An 8 mm linch pin locks a trailer's bracket to the mast of a small mover. The pin already passes a plate at the top of the mast; this piece supports it a second time below the bracket's eye, so that the pin is not bent like a cantilever. The mast is a steel tube 48.3 mm outside, and the pin stands parallel to it, 52 mm from its axis. The eye is 9 mm thick and lies directly under the plate; the pin reaches 37 mm below the plate's underside. Of the 2,300 N the trailer can pull, half comes here, radially from the mast. Expect weather and knocks, and 1,200 pieces a year.

Half the pull is 1,150 N, a small load for steel, so a flat lug is enough. I cut it by laser from 5 mm S355, which welds to the tube, and it is zinc-plated after welding.

The lug is 29 mm wide and ends in a 14.5 mm radius round the pin. Its hole is 8.5 mm, so the pin drops in by hand. Beside the hole, 20.5 × 5 mm of steel carries the pull at 11 MPa, and the pin's pressure is 1,150 N / (8 × 5 mm) = 29 MPa. The size therefore comes from stiffness against knocks and from a decent length of weld.

At the other end a concave saddle of 48.3 mm diameter fits the tube. It centres the lug for welding and closes the gap across the full width. The lug is set 10 mm below the plate, which leaves the 9 mm eye 1 mm of play.

CAD program (CadQuery, mm):

```python
"""Pin lug."""

import cadquery as cq

TUBE_D = 48.3
TONGUE_T = 5
EAR_R = 14.5
PIN_AT = 52
PIN_HOLE = 8.5
LUG_END = 18

lug = (
    cq.Workplane("XY")
    .moveTo(-LUG_END, EAR_R)
    .lineTo(-PIN_AT, EAR_R)
    .threePointArc((-PIN_AT - EAR_R, 0), (-PIN_AT, -EAR_R))
    .lineTo(-LUG_END, -EAR_R)
    .close()
    .moveTo(-PIN_AT, 0)
    .circle(PIN_HOLE / 2)
    .extrude(TONGUE_T)
)

# saddle on the tube
lug = lug.cut(cq.Workplane("XY").circle(TUBE_D / 2).extrude(TONGUE_T))

result = lug
```
